- Holds moving cable bundles clear of a robot's castings, by cable ties.
- Seat: a flat machined face with two M6 threads 14 mm apart, for cap screws with 10 mm heads.
- Bundles: up to 23 mm across. They run parallel to the line through the threads, on either side of the stay, with their middles 24.5, 35 or 46 mm above the face.
- Load: take 100 N of pull at 46 mm, across the bundle, as the arm jerks it.
- Surroundings: welding shop, 0 to 45 °C. The cables rub, so no edge may cut them.
- Quantity: 6,000 a year.

An angle of 3 mm sheet does this: a foot with two 6.6 mm holes and a post 30 mm wide. It is laser-cut and bent once, and needs no tool of its own.

A tie has to go round the bundle above and below its middle. Slots at 19, 30 and 41 mm therefore lie between the bundle heights, and the highest bundle is tied over the top edge at 48 mm. Each slot is 12 × 4 mm.

The lowest slot leaves 18 mm of width: 100 N × 27 mm / (18 × 3² / 6) = 100 MPa. The foot ahead of the screws sees about as much, 100 × 44.5 / (30 × 3² / 6) = 99 MPa. S355 bears that with room for rougher handling.

The bend starts 12 mm from the holes' line, clear of the screw heads. Free corners have a 4 mm radius, and tumbling takes the edge off everything that a cable or tie can touch.

The part in CadQuery (millimetres):

```python
"""Cable stay."""

import cadquery as cq

CLEARANCE = {3: 3.4, 4: 4.5, 5: 5.5, 6: 6.6, 8: 9, 10: 11, 16: 17.5}  # ISO 273 medium

THICK = 3
STAY_WIDTH = 30
STAY_FOOT = (-9, 12)
STAY_HEIGHT = 42
STAY_HOLES = ((-7, 0), (7, 0))

height = STAY_HEIGHT

heel, toe = STAY_FOOT
bend = 2 * THICK  # outside radius; the inside radius is one thickness
back = toe + bend
top = bend + height

stay = (
    cq.Workplane("YZ")
    .moveTo(heel, 0)
    .lineTo(toe, 0)
    .tangentArcPoint((back, bend), relative=False)
    .lineTo(back, top)
    .lineTo(back - THICK, top)
    .lineTo(back - THICK, bend)
    .tangentArcPoint((toe, THICK), relative=False)
    .lineTo(heel, THICK)
    .close()
    .extrude(STAY_WIDTH / 2, both=True)
)

# free corners of the foot and the post
stay = stay.edges("|Z and <Y").fillet(4)
stay = stay.edges("|Y and >Z").fillet(4)

stay = stay.cut(
    cq.Workplane("XY").pushPoints(STAY_HOLES).circle(CLEARANCE[6] / 2).extrude(THICK)
)

# slots for the ties
stay = stay.cut(
    cq.Workplane("XZ", origin=(0, back, bend))
    .pushPoints([(0, v) for v in range(height - 7, 12, -11)[:5]])
    .slot2D(STAY_WIDTH - 18, 4)
    .extrude(THICK)
)

result = stay
```
